The electronics of a firefighting robot sit in a sheet-metal box that hose jets will hit. The box needs a flat edge on which its lid can seal.

Datum: the box's centre.
- Box: aluminium, 2 mm walls, 296 × 136 mm inside, open at the top with plain cut edges. The opening must stay clear, since the units go in from above.
- Lid: held by ten M4 screws, at x = ±45 and ±135 with y = ±79, and at x = ±159 with y = 0. It is taken off for service, so the threads must last.
- Seal: 3 mm closed-cell foam, to be squeezed to 2 mm.
- Room: the box is lowered between hull flanges, which leave 90 mm to one side of the centre.
- Yearly need: 200.

The walls' 2 mm edges are too narrow for a foam seal, so a flat frame goes on top and is welded to the box all round. It is laser-cut from 3 mm 5052-H32, which matches the box for welding.

The opening is 296 × 136 mm, flush with the inner faces, so nothing catches the units. Outside, the frame reaches 16 mm past the walls and measures 332 × 172 mm. Its half width of 86 mm passes the 90 mm limit.

A tapped hole in 3 mm sheet would hold four turns and wear out. The ten holes are 5.4 mm instead and take self-clinching nuts. Their heads stand 2 mm above the frame: the lid comes to rest on them when the foam is squeezed by a third, and no one can overtighten it. The screws are 83 to 90 mm apart round the whole edge. The corners are rounded to 16 mm.

CAD program (CadQuery, mm):

```python
"""Box rim. The box's centre lies at x = 70, y = 118, and the frame's underside at z = 0."""

import cadquery as cq

SIDES = (-1, 1)
CLINCH = {4: (5.4, 7.9), 5: (6.4, 8.7)}  # hole and body of self-clinching nuts


def block(x, y, z, radius):
    """A box between two values on each axis, with its upright edges rounded."""
    return (
        cq.Workplane("XY", origin=(sum(x) / 2, sum(y) / 2, z[0]))
        .box(x[1] - x[0], y[1] - y[0], z[1] - z[0], centered=(True, True, False))
        .edges("|Z")
        .fillet(radius)
    )


PLATE, SKIN = 3, 2  # thickness of the frame and of the box's walls
BOX_X = (-78, 218)
BOX_Y = (50, 186)
BOX_RIM = 16
BOX_MID = (sum(BOX_X) / 2, sum(BOX_Y) / 2)
BOX_SCREWS = [(BOX_MID[0] + (k - 1.5) * 90, y) for k in range(4) for y in (BOX_Y[0] - 11, BOX_Y[1] + 11)] + [(x + s * 11, BOX_MID[1]) for x, s in zip(BOX_X, SIDES)]


def make_box_rim():
    edge = BOX_RIM + SKIN
    plate = block((BOX_X[0] - edge, BOX_X[1] + edge), (BOX_Y[0] - edge, BOX_Y[1] + edge), (0, PLATE), BOX_RIM)
    holes = cq.Workplane("XY").pushPoints(BOX_SCREWS).circle(CLINCH[4][0] / 2).extrude(PLATE)
    return plate.cut(holes).cut(block(BOX_X, BOX_Y, (0, PLATE), 4))


result = make_box_rim()
```
